A hollow arm that carries one geared rotor of a folding quadcopter; 600,000 a year. Datum: pivot axis and the arm's top face; x toward the rotor, y to its outer side, z up, in mm.
- Turns 119° on a 5.8 post, between fixed ribs at z -2.25 and -8.35. Out to x 13 it passes a slot from z -2.0 to -8.6.
- A spring finger (9 N/mm, nose at radius 6.5, z -8.2 upward) stands at 209° with the arm open and 328° folded. It must hold both positions with 40 to 85 N·mm.
- Rotor axis at (77.6, 6.5), in two bushes 3 x 2 long, lower ends at z -6.3 and -1.7. A crown gear 17.6 across turns below them, from z -6.3 down, and a hub carrier 7 across above them, from z 0.33 up.
- Motor can 8 x 16, lying along x at z -5.3, front face 10 inboard of the rotor axis; it needs cooling.
- Motor cup below, joint at z -7.5, 1.4 screws at (67, 6.5 ± 6.4). Undercover screws at (10.6, 5.6) and (39.5, 6.5).
- Two 0.6 leads leave at the pivot.
- Loads at the rotor: 5 N sideways, 0.42 N lift.

The slot leaves 6.6 mm for the root, yet the motor needs a deeper arm. So the arm is cranked: 6 mm deep at the ring, then a slanted step to a beam 11 mm wide and 10.6 mm deep.

It is an ABS channel with 1 mm walls, open below, so one straight core forms it and the leads are simply laid in. The 5 N push gives 388 N·mm at the pivot. A 6 mm deep, 11 mm wide channel has a section modulus of about 65 mm³, so the stress is about 6 MPa.

The bore is 6.0 mm. Two lobes on the ring crest at 7.3 mm, 7° inside the end positions, so the bent finger keeps pressing the arm on to its stop. Between them a land, 0.1 mm lower, brakes the swing.

In the pod, a boss holds both bushes in 2.96 mm seats. Two cradles grip the can by 0.08 mm, and ribs stop it at both ends. Six vents above it let heat out.

CAD program (build123d, mm):

```python
"""Arm A."""

import math
from functools import cache
from build123d import *

WALL = 1.0
RIB = 0.9
CORNER_R = 0.5  # inside corners between walls
DRAFT = 0.7
SHUT_DRAFT = 3.5  # edges of the notches in which a mould's halves shut on each other
PLAY = 0.1
SMALL_PILOT = 1.1
POD_SCREW_L = 4
COVER_SCREW_L = 4
LOW_HEAD = 0.6
SMALL_BOSS_D = 3.2
FOLD = 119
POST_D = 5.8
DETENT_ANGLE = 328
LOBE_CREST, LOBE_R, LOBE_TOP, LOBE_LEAN, LAND_DROP = 7.3, 0.6, -5.3, 4, 0.1  # the lobes lean as the bent finger does, so they bear along their height
LOBE_LEAD = 7  # at either stop the finger stays bent by 0.2 beyond the bore's play, and presses the arm on to the stop
ARM_L, ARM_OFFSET, ARM_W, ARM_H = 77.6, 6.5, 11, 10.6
RING_R, RING_BORE = 6.2, POST_D + 0.2
NECK_ANGLE = 135  # where the neck's outer face leaves the ring
SLEEVE_D = RING_BORE + 2 * RIB
ROOT_TOP, ROOT_BOTTOM = -2.3, -8.3
STEP_X, STEP_SLANT = 20.8, 25
ROOT_SCREW, BEAM_SCREW = (10.6, 5.6), (39.5, ARM_OFFSET)
COVER_T = 1.1
WIRE_NOTCH = 160
POD_R, POD_TOP_R, POD_SEAM, POD_NECK = 10.4, 9.7, -7.5, -13.2
POD_CAP_R, POD_CAP_TOP = 8.3, 1.0
EAR = (-10.6, 6.4)
NUB_ANGLE, NUB_TOP = 37, -5
VENT_X, VENT_PITCH, VENT_Y = -19.6, 5.3, 2.3
MOTOR_D = 8
MOTOR_L = 16
MOTOR_X, MOTOR_Z = -10, -5.3
CRADLES, CRADLE_GRIP = (-11.6, -22.25), 0.08
BUSH_D, BUSH_L, BUSHES = 3, 2, (-6.3, -1.7)
CARRIER_D = 7


def tan(degrees):
    return math.tan(math.radians(degrees))


def polar(r, degrees):
    return r * math.cos(math.radians(degrees)), r * math.sin(math.radians(degrees))


def flat(points):
    return Face(Wire.make_polygon(points))


def drafted(outline, z0, z1, lean, inset=0):
    """A prism from z0 to z1 whose walls pass through a clockwise outline (x, y, z, corner radius) and lean inward going up."""
    leans = lean if isinstance(lean, list) else [lean] * len(outline)
    rings = []
    for z in (z0, z1):
        lines = []
        for a, b, angle in zip(outline, outline[1:] + outline[:1], leans):
            inward = Vector(b[1] - a[1], a[0] - b[0]).normalized()
            p, q = (Vector(v[0], v[1], z) + inward * ((z - v[2]) * tan(angle) + inset * math.hypot(1, tan(angle))) for v in (a, b))
            lines.append((p, q - p))
        rings.append([p + u * ((q - p).cross(v).Z / u.cross(v).Z) for (p, u), (q, v) in zip(lines[-1:] + lines, lines)])
    low, high = rings
    sides = [flat([low[k - 1], high[k - 1], high[k], low[k]]) for k in range(len(low))]
    solid = Solid(Shell([flat(low), flat(high[::-1]), *sides])).fix()
    for corner, a, b in zip(outline, low, high):
        if corner[3] - inset > 0.2:
            solid = solid.fillet(corner[3] - inset, [min(solid.edges(), key=lambda e: (e.center() - (a + b) / 2).length)])
    return solid


def block(x0, x1, y0, y1, root, tip, radius=0, draft=DRAFT):
    """A rib or pocket of this size at its tip, which widens toward its root."""
    outline = [(x0, y0, tip, radius), (x0, y1, tip, radius), (x1, y1, tip, radius), (x1, y0, tip, radius)]
    return drafted(outline, min(root, tip), max(root, tip), draft if tip > root else -draft)


def peg(at, root, tip, d, draft=DRAFT):
    """A boss or core pin of diameter d at its tip, which widens toward its root."""
    plane, height = Plane((at[0], at[1], root), z_dir=(0, 0, tip - root)), abs(tip - root)
    return Solid.make_cone(d / 2 + height * tan(draft), d / 2, height, plane) if draft else Solid.make_cylinder(d / 2, height, plane)


def rod(start, way, length, d):
    return Solid.make_cylinder(d / 2, length, Plane(start, z_dir=way))


def turned(profile):
    """A solid of revolution about z through the points (r, z)."""
    return Solid.revolve(flat([(r, 0, z) for r, z in profile]), 360, Axis.Z)


def across(profile, y0, y1):
    """A side profile (x, z) drawn from y0 to y1."""
    return Solid.extrude(flat([(x, y0, z) for x, z in profile]), (0, y1 - y0, 0))


def sharp_edges(solid, bottom=-math.inf, top=math.inf):
    """The edges between two heights in which the faces of a solid meet at an angle."""
    normals = {}
    for face in solid.faces():
        for edge in face.edges():
            normals.setdefault(edge, []).append(face.normal_at(edge @ 0.5))
    return [edge for edge, sides in normals.items() if sides[0].get_angle(sides[-1]) > 15 and bottom < edge.center().Z < top]


def eased(room, bottom=-math.inf, top=math.inf):
    """A room between walls, with its corners rounded."""
    return room.fillet(CORNER_R, sharp_edges(room, bottom, top))


def rounded(points, z=0):
    """A face through the points (x, y, corner radius)."""
    face = flat([(x, y, z) for x, y, _ in points])
    for x, y, r in points:
        if r:
            face = face.fillet_2d(r, [min(face.vertices(), key=lambda v: math.hypot(v.X - x, v.Y - y))])
    return face


def roof_edges(solid, bottom):
    """The edges in which the steep walls of a solid meet its top."""
    steep = [f for f in solid.faces() if abs(f.normal_at().Z) < 0.2]
    top = [e for f in solid.faces() if f.normal_at().Z >= 0.2 for e in f.edges()]
    return [e for f in steep for e in f.edges() if e.center().Z > bottom and any(e.is_same(t) for t in top)]


def crest(r, toward, radius, z0, z1, lean):
    """A ridge with 45 degree flanks and a rounded crest at radius r, which points outward (1) or inward (-1)."""
    apex, depth = r + toward * radius * (math.sqrt(2) - 1), 1.3 + radius
    base, z = apex - toward * depth, min(z0, z1)
    return drafted([(base, toward * depth, z, 0), (apex, 0, z, radius), (base, -toward * depth, z, 0)], z, max(z0, z1), lean)


def detent_cam():
    """A lobe for each end of the fold, and a land between them on which the finger brakes the arm."""
    first, last = DETENT_ANGLE - FOLD + LOBE_LEAD, DETENT_ANGLE - LOBE_LEAD
    r, top = LOBE_CREST - LAND_DROP, LOBE_TOP - PLAY
    section = flat([(RING_R - 0.5, 0, ROOT_BOTTOM), (r, 0, ROOT_BOTTOM), (r - (top - ROOT_BOTTOM) * tan(LOBE_LEAN) * math.sqrt(2), 0, top), (RING_R - 0.5, 0, top)])
    lobes = [crest(LOBE_CREST, 1, LOBE_R, ROOT_BOTTOM, LOBE_TOP, LOBE_LEAN).rotate(Axis.Z, angle) for angle in (first, last)]
    return [*lobes, Solid.revolve(section, last - first, Axis.Z).rotate(Axis.Z, first)]


POD = Location((ARM_L, ARM_OFFSET, 0))


def arm_plan(grow, z):
    """The plan of beam, neck and ring, grown by so much."""
    r, outer, inner = RING_R + grow, ARM_OFFSET + ARM_W / 2 + grow, ARM_OFFSET - ARM_W / 2 - grow
    a, b = polar(r, NECK_ANGLE), polar(r, -40)
    beam = rounded([(*a, 0), (a[0] + outer - a[1], outer, 3 + grow), (ARM_L, outer, 0), (ARM_L, inner, 0), (b[0] + (inner - b[1]) * tan(40), inner, 4 - grow), (*b, 0)], z)
    sides = [e for e in beam.edges() if e.center().length > math.hypot(1, z)]
    return Wire([*sides, Edge.make_three_point_arc((*a, z), (*polar(r, 227.5), z), (*b, z))])


def arm_prism(inset, bottom=-ARM_H - 1):
    """Beam, neck and ring up to the arm's top, with their draft."""
    face = Face(arm_plan(-bottom * tan(DRAFT) - inset, bottom).mirror(Plane.XY.offset(bottom)))
    return Solid.extrude_taper(face, (0, 0, -bottom), DRAFT)


def slanted(profile):
    """A side profile, measured from the step, drawn across the arm at the step's slant."""
    return across([(x * math.cos(math.radians(STEP_SLANT)), z) for x, z in profile], -70, 70).moved(Location((STEP_X, ARM_OFFSET, 0), (0, 0, STEP_SLANT)))


def under_arm_top(inset):
    return slanted([(-70, -40), (-70, ROOT_TOP - inset), (-4.8 + 0.2 * inset, ROOT_TOP - inset), (-1.3 + 0.5 * inset, -1.3 - inset), (0.5 * inset, -inset), (110, -inset), (110, -40)])


def under_arm_bottom(lift=0):
    return slanted([(-70, -40), (-70, ROOT_BOTTOM + lift), (-3.5 + 0.3 * lift, ROOT_BOTTOM + lift), (0.5 + 0.3 * lift, lift - ARM_H), (110, lift - ARM_H), (110, -40)])


def under_pod_seam():
    return across([(POD_NECK - 0.2, -40), (POD_NECK - 0.2, -ARM_H), (POD_NECK, POD_SEAM), (45, POD_SEAM), (45, -40)], -50, 50).moved(POD)


def pod_skin(inset):
    slope = (POD_R - POD_TOP_R) / (0.3 - POD_SEAM)
    return turned([(0, POD_SEAM - 1), (POD_R + slope - inset, POD_SEAM - 1), (POD_TOP_R + slope * inset - inset, 0.3 - inset), (0, 0.3 - inset)]).moved(POD)


def vents(z, length, width):
    with BuildSketch(Plane.XY.offset(z)) as sketch:
        with Locations((VENT_X, 0)):
            with GridLocations(VENT_PITCH, 2 * VENT_Y, 3, 2):
                Ellipse(length / 2, width / 2)
    return sketch.sketch


def motor_seat():
    """The split seat that the ear screws draw shut on the motor's can."""
    return rod((MOTOR_X, 0, MOTOR_Z), (-1, 0, 0), MOTOR_L, MOTOR_D - CRADLE_GRIP)


def wire_notch():
    return block(RING_R - 1.6, RING_R + 1, -0.9, 0.9, -14, ROOT_TOP - 1.6, draft=SHUT_DRAFT).rotate(Axis.Z, WIRE_NOTCH)


def upper_bush_seat():
    return turned([(0, BUSHES[1]), (BUSH_D / 2 - 0.02, BUSHES[1]), (BUSH_D / 2 - 0.02, -0.1), (BUSH_D / 2 + 0.3, 0.2), (CARRIER_D / 2 + 0.3, 0.2), (CARRIER_D / 2 + 0.4, 2), (0, 2)]).moved(POD)


def cover_seats():
    """Each screw of the undercover: x, y and the height of the arm's underside there."""
    return [(*ROOT_SCREW, ROOT_BOTTOM), (*BEAM_SCREW, -ARM_H)]


COVER_WELL = LOW_HEAD + PLAY


@cache
def make_arm_a():
    with BuildPart() as arm:
        add(arm_prism(0))
        fillet(arm.faces().sort_by(Axis.Z)[-1].edges(), 0.4)
        add(under_arm_top(0), mode=Mode.INTERSECT)
        pod = pod_skin(0)
        add(pod.fillet(0.5, pod.edges().filter_by(GeomType.CIRCLE).sort_by(Axis.Z)[-1:]))
        cap = peg((ARM_L, ARM_OFFSET), 0, POD_CAP_TOP, 2 * POD_CAP_R - 0.2, 6)
        add(cap.fillet(0.4, cap.edges().filter_by(GeomType.CIRCLE).sort_by(Axis.Z)[-1:]))
        # Two screw ears, two nubs on the pod's outboard side, and the pip on the cap
        for at, top in ((EAR, -2.2), ((EAR[0], -EAR[1]), -2.2), *((polar(POD_R - 0.6, side * NUB_ANGLE), NUB_TOP) for side in (1, -1))):
            ear = peg(at, POD_SEAM, top, 3.3, 2)
            add(ear.fillet(1.3, ear.edges().filter_by(GeomType.CIRCLE).sort_by(Axis.Z)[-1:]).moved(POD))
        add(peg((-6.3, 0), 0.5, POD_CAP_TOP + 0.3, 0.9, 10).moved(POD))
        add(detent_cam())
        channel = (arm_prism(WALL, -ARM_H - 2) & under_arm_top(WALL)).solid()
        add([channel.fillet(CORNER_R, roof_edges(channel, ROOT_TOP - 2 * WALL)), eased(pod_skin(WALL), POD_SEAM)], mode=Mode.SUBTRACT)
        add([under_arm_bottom(), under_pod_seam(), wire_notch()], mode=Mode.SUBTRACT)
        add(turned([(4.8, -1), (7.3, -1), (7.1, 0), (5, 0)]).moved(POD), mode=Mode.SUBTRACT)
        # The sleeve on the post, and the bosses for the undercover
        add(peg((0, 0), ROOT_TOP - 0.5, ROOT_BOTTOM, SLEEVE_D))
        add(turned([(0, 0), (RING_BORE / 2, 0), (RING_BORE / 2, ROOT_TOP), (RING_BORE / 2 + 0.06, ROOT_BOTTOM + 0.3), (RING_BORE / 2 + 0.35, ROOT_BOTTOM), (0, ROOT_BOTTOM)]), mode=Mode.SUBTRACT)
        for (x, y, z), top in zip(cover_seats(), (ROOT_TOP, 0)):
            add(peg((x, y), top - 0.5, z + COVER_WELL + COVER_T, SMALL_BOSS_D))
            add(peg((x, y), z, z + COVER_WELL + COVER_SCREW_L + 0.5, SMALL_PILOT - 0.04, 0.5), mode=Mode.SUBTRACT)
        with BuildSketch(Plane.XY.offset(ROOT_TOP - WALL - CORNER_R)):
            with PolarLocations(4.6, 3, 45):
                Circle(0.6)
        extrude(amount=2, mode=Mode.SUBTRACT)
        # The bearing boss with a seat for a bush at each end
        low = BUSHES[0]
        add(peg((0, 0), -0.3, low + 0.3, 5).moved(POD))
        add(upper_bush_seat(), mode=Mode.SUBTRACT)
        add(turned([(0, low), (BUSH_D / 2 + 0.3, low + 0.25), (BUSH_D / 2 - 0.02, low + 0.6), (BUSH_D / 2 - 0.02, low + BUSH_L), (1.1, low + BUSH_L), (1.1, 0), (0, 0)]).moved(POD), mode=Mode.SUBTRACT)
        # The motor's cradles, and its stops at both ends
        half = ARM_W / 2 - 0.5
        ribs = [block(x - RIB / 2, x + RIB / 2, -half, half, -0.5, MOTOR_Z).cut(motor_seat()) for x in CRADLES]
        ribs.append(block(MOTOR_X + 0.05, MOTOR_X + 0.05 + RIB, -half, half, -0.5, MOTOR_Z).cut(rod((-15, 0, MOTOR_Z), (1, 0, 0), 9, 4.2)))
        ribs.append(block(MOTOR_X - MOTOR_L - 0.05 - RIB, MOTOR_X - MOTOR_L - 0.05, -half, half, -0.5, MOTOR_Z + 2))
        add([rib.moved(POD) for rib in ribs])
        add([peg((EAR[0], side * EAR[1]), POD_SEAM, POD_SEAM + POD_SCREW_L - WALL + 0.6, SMALL_PILOT - 0.04, 0.5).moved(POD) for side in (1, -1)], mode=Mode.SUBTRACT)
        extrude(vents(-WALL, 2.9, 2.1).moved(POD), amount=2, mode=Mode.SUBTRACT)
    return arm.part


result = make_arm_a()
```
